The lower plate of a carriage that slides up and down two rods and carries a robot arm. Datum: midway between the rods, on the plate's underside; x forward, y left, z up.

- Rods: 10 mm, at y = ±44. Each runs in a bonded PTFE-lined bush, 12 mm outside and 20 long, from z = 14 to 34.
- A servo housing stands on z = 14. Its front wall's inner face is at x = 5, its side walls are 41.2 mm apart and reach back to x = -9. Two M4 screws come through the front wall at y = ±11, z = 22.
- A cover encloses the plate: 144 mm inside, rear wall at x = -35, two 2.9 mm tapping screws at y = -60 and 18, z = 7. The front ends at x = 11.
- An M6 thumb screw from behind clamps the rod at y = 44, at z = 7, through a square nut 10 x 5.2.
- Three cords enter from below at x = -22, y = -37, -13 and 64, in grips for 10 mm holes.
- Load: 450 N fore and aft over both bushes; 90 N upward from a 26 mm collar, clamped on the rod at y = 44 under the plate.
- 10 a year.

Ten plates a year with bosses, pockets and cross holes suit printing in ABS. It lies with its underside on the bed, so both bush seats print upright and round.

The base is 14 mm thick, which gives the M6 screw and its nut room inside it. The nut drops into a pocket from above and cannot turn; 1.8 mm of floor stays under it. Round each bush stands a 21 mm boss, which leaves 4.4 mm of wall. Each bush presses on its seat with about 225 N over 12 x 20 mm, 0.9 MPa. The seats are 12.2 mm, for adhesive, and below them the rods pass through 11 mm holes without touching.

A keel 40.8 mm wide and 16 high stands between the housing's side walls, with 0.2 mm a side. It locates the housing and holds two M4 inserts for the screws through its front wall. At 143.6 mm the plate slips into the cover.

CAD program (FreeCAD, mm):

```python
"""Carriage plate. Its underside, z = 0 in the brief, lies at z = -120 here; x and y are the same."""

import FreeCAD as App
import Part
from FreeCAD import Vector

SEAT = 0.2
LEAD = 0.6
CLEAR = {2.5: 2.9, 3: 3.4, 4: 4.5, 5: 5.5, 6: 6.6, 8: 9}
PILOT = 2.4
ROD_D = 10
ROD_Y = 44
CASE_BOTTOM = -120
CASE_FRONT = 11
CASE_REAR = -38
CASE_W = 150
CASE_WALL = 3
CASE_R = 6
BOTTOM_T = 14
BOSS_D = 21
BUSH_D, BUSH_L = 12, 20  # ISO 3547 bush 10 x 12 x 20
COVER_SCREW_Y = (-60, 18)
LOCK_D = 6
LOCK_NUT = (10, 5.2)
LOCK_NUT_X = -20
LEAD_X = -22
LEAD_Y = (-37, -13, 64)
RELIEF_D = 10
HOUSING_W = 62
HOUSING_WALL = 6
HOUSING_SIDE = 10.4
HOUSING_STEP = (-9, -44)
KEEL_H, KEEL_SCREW_Y = 16, 11
CASE_BACK = CASE_REAR + CASE_WALL
BOTTOM_Z = CASE_BOTTOM + BOTTOM_T
LOCK_Z = CASE_BOTTOM + BOTTOM_T / 2
SIDES = (-1, 1)
RODS = [s * ROD_Y for s in SIDES]
KEEL_SPOTS = [(s * KEEL_SCREW_Y, BOTTOM_Z + KEEL_H / 2) for s in SIDES]
PX = Vector(1, 0, 0)
NX = Vector(-1, 0, 0)
PZ = Vector(0, 0, 1)
NZ = Vector(0, 0, -1)


def block(x0, x1, y0, y1, z0, z1):
    return Part.makeBox(x1 - x0, y1 - y0, z1 - z0, Vector(x0, y0, z0))


def holes(spots, way, d, depth, mouth=0):
    """Holes that run from the spots along way; mouth is the diameter of a countersink or lead-in."""
    tools = []
    for spot in spots:
        tools.append(Part.makeCylinder(d / 2, depth, Vector(*spot), way))
        if mouth:
            tools.append(Part.makeCone(mouth / 2, d / 2, (mouth - d) / 2, Vector(*spot), way))
    return tools


def insert_holes(spots, way, d, length):
    return holes(spots, way, d + 1, length + 1.6, d + 1.6)


def carriage_base():
    half = CASE_W / 2 - CASE_WALL - SEAT
    base = block(CASE_BACK, CASE_FRONT, -half, half, CASE_BOTTOM, BOTTOM_Z)
    corners = [e for e in base.Edges
               if e.BoundBox.ZLength > BOTTOM_T / 2 and abs(e.CenterOfMass.x - CASE_BACK) < 0.01]
    return base.makeFillet(CASE_R - CASE_WALL + 0.5, corners)


keel, pocket = HOUSING_W / 2 - HOUSING_SIDE - SEAT, LOCK_NUT[0] / 2 + SEAT

bosses = [Part.makeCylinder(BOSS_D / 2, BUSH_L, Vector(0, y, BOTTOM_Z)) for y in RODS]

# keel that stands in the servo housing
keel_block = block(HOUSING_STEP[0], CASE_FRONT - HOUSING_WALL, -keel, keel, BOTTOM_Z, BOTTOM_Z + KEEL_H)
top_edges = [e for e in keel_block.Edges if abs(e.CenterOfMass.z - BOTTOM_Z - KEEL_H) < 0.01]
keel_block = keel_block.makeChamfer(LEAD, top_edges)

plate = carriage_base().multiFuse(bosses + [keel_block]).removeSplitter()

cuts = holes([(0, y, BOTTOM_Z + BUSH_L) for y in RODS], NZ, BUSH_D + SEAT, BUSH_L, BUSH_D + SEAT + 2 * LEAD)
cuts += holes([(0, y, CASE_BOTTOM) for y in RODS], PZ, ROD_D + 1, BOTTOM_T, ROD_D + 1 + 2 * LEAD)
cuts += insert_holes([(CASE_FRONT - HOUSING_WALL, y, z) for y, z in KEEL_SPOTS], NX, 4, 6)
cuts += holes([(LEAD_X, y, CASE_BOTTOM) for y in LEAD_Y], PZ, RELIEF_D, BOTTOM_T, RELIEF_D + LEAD)
cuts += holes([(CASE_BACK, y, LOCK_Z) for y in COVER_SCREW_Y], PX, PILOT, 12)
cuts += holes([(CASE_BACK, ROD_Y, LOCK_Z)], PX, CLEAR[LOCK_D], -CASE_BACK)  # height lock
cuts.append(block(LOCK_NUT_X, LOCK_NUT_X + LOCK_NUT[1] + 2 * SEAT,
                  ROD_Y - pocket, ROD_Y + pocket, LOCK_Z - pocket, BOTTOM_Z))
for tool in cuts:
    plate = plate.cut(tool)

result = plate.removeSplitter()
Part.show(result)
```
